At the rear end of a robot's innermost wrist shaft, one gear takes the motor's drive and also holds its distance from the end bearing.

- Shaft: ground seat of 15.01 mm from a shoulder at 0; key 5 × 5 × 18 mm, sunk 3 mm, centred at 11.5 mm
- Ball bearing 15 × 32 × 9 mm: its inner ring starts at 23 mm and must be supported there; its fixed outer ring begins about 26 mm across
- Pinion: module 2, 41 teeth, from −1 to 17 mm, axis 95 mm away; backlash 0.16 mm, half from this gear
- A pinion 72 mm across must slide past at the same centres
- Torque 19 N m peak, both ways; up to 2,970 rpm in grease
- Required: 1,000 a year

The gear fills the whole 23 mm between shoulder and bearing, so no spacer is needed. The first 16 mm are a toothed disc. The last 7 mm are a hub 24 mm across, wide enough to back the inner ring and clear of the fixed outer one.

It has 95 − 41 = 54 teeth. Tips of 112 mm let the 72 mm pinion pass with 95 − 36 − 56 = 3 mm.

At nearly 3,000 rpm a loose hub would fret. The bore is ground to 14.99 mm, 0.02 mm under the shaft, and goes on warm. The key takes the torque: 19 / 0.0075 = 2,530 N on 13 × 2 mm of straight side, or about 97 MPa. Most of its length lies in the disc, since the thin hub has only about 2 mm of metal outside the keyway's corners.

The gear is 16MnCr5, hobbed, broached and carburised before the bore is ground.

The model, in CadQuery:

```python
"""J6 wheel, about z. The shaft's shoulder, the brief's 0, lies at z = 1094 here, and the end bearing starts at z = 1117."""

import math
import cadquery as cq

MOTOR_BACKLASH = 0.04  # a tooth is thinned by this many modules at the motors' spur pairs, whose centres are set by two pilots


def polar(radius, angle):
    return radius * math.cos(math.radians(angle)), radius * math.sin(math.radians(angle))


HUB_FIT = 0.01  # keyed hubs lie under size, and go on warm
KEY_WIDTH, KEY_HEIGHT, KEY_SUNK = 5, 5, 3  # DIN 6885-1
GEAR_FLOOR = 1117
MODULE = 2
WHEEL_TEETH = 54
WHEEL_W = 16
WHEEL_AT = 1094
WHEEL_D = MODULE * (WHEEL_TEETH + 2)
HUB_D = 24
BORE = 15
EDGE = 0.3


def flank(module, teeth, radius, thinned):
    """Half the angle that a 20 degree involute tooth takes up at a radius."""
    pitch = module * teeth / 2
    base = pitch * math.cos(math.radians(20))
    roll = [math.tan(a) - a for a in (math.radians(20), math.acos(min(base / radius, 1)))]
    return math.degrees((math.pi / 2 - thinned) / teeth + roll[0] - roll[1])


def toothed(sketch, module, teeth, thinned):
    """The rim of a gear, with teeth a little over their height."""
    root, tip = module * (teeth / 2 - 1.25), module * (teeth / 2 + 1.1)
    low = max(root + 0.1, module * teeth / 2 * math.cos(math.radians(20)))
    side = [(r, flank(module, teeth, r, thinned)) for r in (root, low, (low + tip) / 2, tip)]
    for k in range(teeth):
        up, down = ([polar(r, k * 360 / teeth + hand * a) for r, a in side] for hand in (-1, 1))
        sketch = sketch.lineTo(*up[0]) if k else sketch.moveTo(*up[0])
        sketch = (
            sketch.lineTo(*up[1])
            .threePointArc(up[2], up[3])
            .lineTo(*down[3])
            .threePointArc(down[2], down[1])
            .lineTo(*down[0])
        )
    return sketch.close()


rim_top = WHEEL_AT + WHEEL_W
wheel_r, hub_r, bore_r = WHEEL_D / 2, HUB_D / 2, (BORE - HUB_FIT) / 2

blank = (
    cq.Workplane("XZ")
    .polyline([
        (bore_r + EDGE, WHEEL_AT),
        (wheel_r - EDGE, WHEEL_AT),
        (wheel_r, WHEEL_AT + EDGE),
        (wheel_r, rim_top - EDGE),
        (wheel_r - EDGE, rim_top),
        (hub_r, rim_top),
        (hub_r, GEAR_FLOOR - EDGE),
        (hub_r - EDGE, GEAR_FLOOR),
        (bore_r + EDGE, GEAR_FLOOR),
        (bore_r, GEAR_FLOOR - EDGE),
        (bore_r, WHEEL_AT + EDGE),
    ])
    .close()
    .revolve(360, (0, 0, 0), (0, 1, 0))
)

reach = BORE / 2 + KEY_HEIGHT - KEY_SUNK + 0.2
keyway = cq.Workplane("XY", origin=(0, 0, WHEEL_AT)).box(
    reach, KEY_WIDTH, GEAR_FLOOR - WHEEL_AT, centered=(False, True, False)
)

tooth_gaps = toothed(
    cq.Workplane("XY", origin=(0, 0, WHEEL_AT)).circle(wheel_r + 1), MODULE, WHEEL_TEETH, MOTOR_BACKLASH
).extrude(WHEEL_W)

result = blank.cut(keyway).cut(tooth_gaps)
```
